- Job: a gear in a toy robot's wheel drive. It steps the speed down 44 to 18 and passes the drive on to two axle gears.
- Datum: the inner wall's bearing face, outward positive, in mm. All teeth are module 0.5, 20°.
- Bearings: 3.15 mm holes, from −3.1 to 0 in the inner wall and from 8.2 to 10 in the outer.
- Driving gear: 18 teeth, from 3.4 to 5.8, its axis 15.5 away. The 25 mm wheel beside those teeth, from 5.8 to 7.6, passes 3.0 from this gear's axis.
- Axle gears: 44 teeth each. One is 15.5 away, from 0.6 to 2.8. The other is 15.1 away and tilted 15°, between about 0.6 and 2.6.
- Tooth force: up to 5 N.
- The gear is dropped in upright before the outer wall goes on.
- Volume: 120,000 a year. Half of them have no driving gear and only link the two axle gears.

At 120,000 a year, a gear that is its own shaft saves a steel pin and a press operation each time. One acetal moulding therefore has both rings of teeth and a 3 mm spindle that runs in the two walls.

The 18-tooth ring lies from 0.15 to 3.4 mm and covers both axle gears. The 44-tooth ring follows, 1.8 mm wide, and stops 0.6 mm short of the big wheel above it. With 5 N on 2 mm of face, the small teeth see 5 / (2 × 0.5 × 0.31) = 16 MPa, which acetal carries.

A solid 18-tooth ring would be a thick lump that sinks as it cools. A groove between teeth and spindle leaves about 1.1 mm under the roots. The ring's end bears on the inner wall. Toward the outer wall, four small ribs on the spindle take the thrust. They reach only 2.5 mm from the axis, because the big wheel passes at 3.0 mm.

CAD program (build123d, mm):

```python
"""Blue gear. z runs outward from the robot's centre plane; the brief's datum, the inner wall's bearing face, is at z = 24.4."""

from functools import cache
from math import acos, atan2, cos, degrees, pi, radians, sin, tan
from build123d import *

DRAFT = 0.7
LEAD_IN = 0.3
MODULE = 0.5
PRESSURE = radians(20)
THINNING, PINION_THINNING = 0.06, 0.02  # the backlash comes mostly off the wheels
BLUE_TEETH = 44
STAGE_TEETH = 18
SMALL_TEETH = 10
AXLE_D = 3
INNER_PLATE, OUTER_PLATE = (21.3, 23), (32.6, 34.4)
BLUE_FACE = (27.8, 29.6)
BEARING_FACE, END_FLOAT = 24.4, 0.15  # the inner plate's bosses; each gear's room to its thrust faces
GEAR_START = BEARING_FACE + END_FLOAT
SPINDLE_START, SPINDLE_END = INNER_PLATE[0] - 0.6, {"white": OUTER_PLATE[1] - 0.2, "blue": OUTER_PLATE[1] + 0.7}


def polar(r, angle, about=(0, 0)):
    return about[0] + r * cos(radians(angle)), about[1] + r * sin(radians(angle))


def box(x0, x1, y0, y1, r=0):
    return [(x0, y0, r), (x1, y0, r), (x1, y1, r), (x0, y1, r)]


def outline(corners, inset=0.0, z=0.0):
    """A flat sketch through corners (x, y) or (x, y, radius), moved in by inset."""
    points = [Vector(c[0], c[1], z) for c in corners]
    hand = 1 if sum(a.cross(b).Z for a, b in zip(points, points[1:] + points[:1])) > 0 else -1
    turns = []
    for k, c in enumerate(corners):
        come, go = (points[k] - points[k - 1]).normalized(), (points[(k + 1) % len(points)] - points[k]).normalized()
        turn = atan2(come.cross(go).Z, come.dot(go)) * hand
        inward = Vector(-(come + go).Y, (come + go).X).normalized() * hand
        corner = points[k] + inward * (inset / cos(turn / 2))
        r = max(c[2] - inset * (1 if turn > 0 else -1), 0.05) if len(c) > 2 and c[2] else 0
        leg, bulge = r * tan(abs(turn) / 2), r * (1 / cos(turn / 2) - 1) * (1 if turn > 0 else -1)
        turns.append((corner - come * leg, corner + inward * bulge, corner + go * leg, r))
    edges = []
    for (start, middle, end, r), following in zip(turns, turns[1:] + turns[:1]):
        if r:
            edges.append(Edge.make_three_point_arc(start, middle, end))
        if (following[0] - end).length > 1e-6:
            edges.append(Edge.make_line(end, following[0]))
    return Face(Wire(edges))


def lofted(sketches, ruled=True):
    return Solid.make_loft([s.outer_wire() for s in sketches], ruled)


def prism(corners, z0, z1, draft=DRAFT, inset=0.0, on=Plane.XY):
    """An outline drawn from z0 to z1, narrowing toward z1 by the draft."""
    start = outline(corners, inset, z0)
    if not draft:
        return on * Solid.extrude(start, (0, 0, z1 - z0))
    return on * lofted([start, outline(corners, inset + abs(z1 - z0) * tan(radians(draft)), z1)])


def pin(at, d, z0, z1, draft=DRAFT, end_d=None, on=Plane.XY):
    """A round boss or hole from z0 to z1, narrowing toward z1 by the draft or to end_d."""
    length, base = abs(z1 - z0), Plane((at[0], at[1], z0), x_dir=(1, 0, 0), z_dir=(0, 0, z1 - z0))
    end_d = d - 2 * length * tan(radians(draft)) if end_d is None else end_d
    return on * (Solid.make_cylinder(d / 2, length, base) if end_d == d else Solid.make_cone(d / 2, end_d / 2, length, base))


def turned(profile, angle=360):
    """A profile of (r, z) or (r, z, radius) revolved about z."""
    return Solid.revolve(Plane.XZ * outline(profile), angle, Axis.Z)


def grow(*features):
    add(list(features))


def cut(*features):
    add(list(features), mode=Mode.SUBTRACT)


def toothed(count, module, shift=0.0, z=0.0, phase=0.0, sector=None, pressure=PRESSURE, thinning=None, root_r=0.0):
    """Involute teeth, one centred on phase; sector (from, to) keeps only those between two angles; root_r rounds their roots."""
    pitch_r, thinning = module * count / 2, thinning or (PINION_THINNING if count <= SMALL_TEETH else THINNING)
    base, root = pitch_r * cos(pressure), pitch_r + module * (shift - 1.25)
    tip = pitch_r + module * (shift + (0.9 if count < SMALL_TEETH else 1))
    involute = lambda a: tan(a) - a
    half = lambda r: degrees((module * (pi / 2 + 2 * shift * tan(pressure)) - thinning) / (2 * pitch_r) + involute(pressure) - involute(acos(min(base / r, 1))))
    foot = max(base, root) if count < 20 else root
    spot = lambda r, a: Vector(*polar(r, a), z)
    middles = [phase + 360 * k / count for k in range(-count, 2 * count)]
    middles = [a for a in middles if sector[0] <= a <= sector[1]] if sector else middles[count:2 * count]
    edges = []
    for a in middles:
        flank = [root, foot, (foot + tip) / 2, tip]
        rise, fall = ([spot(r, a + side * half(r)) for r in flank] for side in (-1, 1))
        radial = foot > root + 0.02
        tooth = [Edge.make_three_point_arc(rise[radial], *rise[2:]), Edge.make_line(rise[3], fall[3]), Edge.make_three_point_arc(fall[3], fall[2], fall[radial])]
        edges += [Edge.make_line(*rise[:2]), *tooth, Edge.make_line(fall[1], fall[0])] if radial else tooth
        if sector and a == middles[-1]:
            edges.append(Edge.make_three_point_arc(fall[0], spot(root, (a + middles[0]) / 2 + 180), spot(root, middles[0] - half(root))))
        else:
            edges.append(Edge.make_line(fall[0], spot(root, a + 360 / count - half(root))))
    face = Face(Wire(edges))
    roots = [v for v in face.vertices() if Vector(v.X, v.Y).length < root + 0.01]
    return face.fillet_2d(root_r, roots) if root_r else face


def teeth(count, z0, z1, shift=0.0, module=MODULE, **more):
    extrude(toothed(count, module, shift, z0, **more), amount=z1 - z0, dir=(0, 0, 1))


O = (0, 0)


def spindle(collar, web, end):
    """A gear's own spindle, which runs in both plates; four ribs bear on the outer one. A collar wider than the spindle would bear on the inner one; this gear has none, and its ring of teeth bears there."""
    start, shoulder, r, nose = SPINDLE_START, OUTER_PLATE[0] - END_FLOAT, AXLE_D / 2, 0.5
    step = [(collar, GEAR_START)] if collar > r else []
    grow(turned([(0, start), (r - LEAD_IN, start), (r, start + LEAD_IN), (r, GEAR_START), *step, (collar + 0.06, web), (r + 0.1, web), (r + 0.1, shoulder), (r, shoulder), (r, end - nose), (r - nose, end), (0, end)]))
    grow(*(prism(box(-a, a, -b, b), web, shoulder, 0) for a, b in ((2.4, 0.55), (0.55, 2.4))))


@cache
def make_blue_gear():
    with BuildPart() as part:
        teeth(BLUE_TEETH, *BLUE_FACE)
        teeth(STAGE_TEETH, GEAR_START, BLUE_FACE[0])
        cut(pin(O, 5.6, GEAR_START, BLUE_FACE[0], 1))
        spindle(AXLE_D / 2, BLUE_FACE[0], SPINDLE_END["blue"])
    return part.part


result = make_blue_gear()
```
